A driverless reach truck has two front legs. Each carries a load wheel outside and a rail for the mast carriage inside. This upright web joins them. Heights are from the floor, lengths from the wheel axle.

- Rail: a channel, its back welded to the web, 96 to 234 high, from 125 ahead to 1,150 behind.
- Bulkhead: 1,150 behind. Battery deck: underside at 330, from 835 to 1,150 behind.
- Leg's top plate: underside at 275, from 835 to 143 behind. Wheel hood: rear edge 170 behind at the rail's top.
- Axle: 150 high. Its 39.8 mm pilot passes through and is centred in the rail's 40 mm hole. Six M10 screws on a 90 mm circle, at 0° (level), ±35° and opposite.
- Load: 24 kN upward at the axle, held down by carriage rollers anywhere from 55 ahead of it to 545 behind.
- Ground clearance: at least 50.
- 400 a year.

The web is a beam that must also meet five neighbours along its outline, so I cut it from one flat plate by laser: S355, 15 mm, which welds readily to the rail.

The worst bending is 24 kN × 0.545 m = 13.1 kNm. There the web reaches from 60 to 275 mm, and 15 × 215² / 6 = 115,600 mm³ gives 113 MPa even if the rail takes nothing.

Between 300 and 260 mm behind the axle the lower edge rises to 96, level with the rail. At the wheel hood only the rail's own depth of 138 mm remains; the moment there is down to 4.1 kNm, or 86 MPa. Behind 835 mm the upper edge steps up to 330 to carry the deck.

The axle hole is 41 mm. It clears the pilot, so that the rail's hole alone centres the axle and the two never fight after welding. The screw holes are 11 mm. Outer edges get a 0.25 mm chamfer for hands and paint.

The model, in FreeCAD:

```python
"""Leg plate, drawn lying flat: x forward from the wheel axle, y up from the floor, z through its thickness."""

import math
import FreeCAD as App
import Part
from FreeCAD import Vector

GROUND = 60
LEG_TOP = 285
LEG_END = 125
LEG_T = 15
LEG_TOP_T = 10
LEG_RELIEF_X = -300
REACH_Z = 165
BULKHEAD_X = -1150
DECK_Z = 330
WALL_X = -835
WHEEL_D = 300
AXLE_Z = WHEEL_D / 2
AXLE_PILOT = 40
AXLE_BOLT_R = 45
AXLE_BOLT_ANGLES = (-35, 0, 35)
HOOD_AT = (-10, 157)
HOOD_R = 178
RAIL_DEEP = 138
CUT_PLAY = 0.5
EDGE_BREAK = 0.25  # cut edges that lie open to the hand are dressed with flap disc and hand countersink before welding and coating
CLEAR = {3: 3.4, 4: 4.5, 5: 5.5, 6: 6.6, 8: 9, 10: 11, 12: 13.5, 16: 17.5}


def outline(corners):
    """A face through corners (x, y) or (x, y, radius)."""
    points = [Vector(c[0], c[1], 0) for c in corners]
    bends = []  # each corner as its point, or as the start, middle and end of its arc
    for i, corner in enumerate(corners):
        p = points[i]
        if len(corner) == 2:
            bends.append([p])
            continue
        radius = corner[2]
        back = (points[i - 1] - p).normalize()
        ahead = (points[(i + 1) % len(points)] - p).normalize()
        half = back.getAngle(ahead) / 2
        reach = radius / math.tan(half)
        middle = p + (back + ahead).normalize() * (radius / math.sin(half) - radius)
        bends.append([p + back * reach, middle, p + ahead * reach])
    edges = []
    for i, bend in enumerate(bends):
        edges.append(Part.LineSegment(bends[i - 1][-1], bend[0]).toShape())
        if len(bend) > 1:
            edges.append(Part.Arc(*bend).toShape())
    return Part.Face(Part.Wire(edges))


def ring(radius, count, start=0, centre=(0, 0)):
    angles = [math.radians(start + 360 * k / count) for k in range(count)]
    return [(centre[0] + radius * math.cos(a), centre[1] + radius * math.sin(a)) for a in angles]


def circles(centres, diameter):
    return [Part.makeCylinder(diameter / 2, LEG_T + 2, Vector(x, y, -1)) for x, y in centres]


def break_edges(part, thickness):
    """Chamfers the outline of a flat or bent plate on both sides: round all faces that are wider than it is thick."""
    skin = [face for face in part.Faces if 2 * face.Area / face.OuterWire.Length > thickness]
    rims = [edge for face in skin for edge in face.OuterWire.Edges]
    return part.makeChamfer(EDGE_BREAK, [edge for edge in rims if sum(edge.isSame(other) for other in rims) == 1])


def hood_x(radius, z):
    """Where a circle about the hood's centre passes height z at the rear."""
    return HOOD_AT[0] - math.sqrt(radius**2 - (z - HOOD_AT[1]) ** 2)


RAIL_LOW, RAIL_HIGH = REACH_Z - RAIL_DEEP / 2, REACH_Z + RAIL_DEEP / 2
AXLE_BOLTS = [p for angle in AXLE_BOLT_ANGLES for p in ring(AXLE_BOLT_R, 2, angle)]
AXLE_SCREWS = [(x, AXLE_Z + z) for x, z in AXLE_BOLTS]
dressed = True

under = LEG_TOP - LEG_TOP_T
plate = outline([(BULKHEAD_X, GROUND), (LEG_RELIEF_X, GROUND, 20), (LEG_RELIEF_X + 40, RAIL_LOW, 20), (LEG_END, RAIL_LOW), (LEG_END, RAIL_HIGH),
                 (hood_x(HOOD_R, RAIL_HIGH), RAIL_HIGH), (hood_x(HOOD_R, RAIL_HIGH), under), (WALL_X, under), (WALL_X, DECK_Z), (BULKHEAD_X, DECK_Z)])
plate = plate.extrude(Vector(0, 0, LEG_T))
plate = plate.cut(circles([(0, AXLE_Z)], AXLE_PILOT + 2 * CUT_PLAY) + circles(AXLE_SCREWS, CLEAR[10]))
if dressed:
    plate = break_edges(plate, LEG_T)

result = plate
Part.show(result)
```
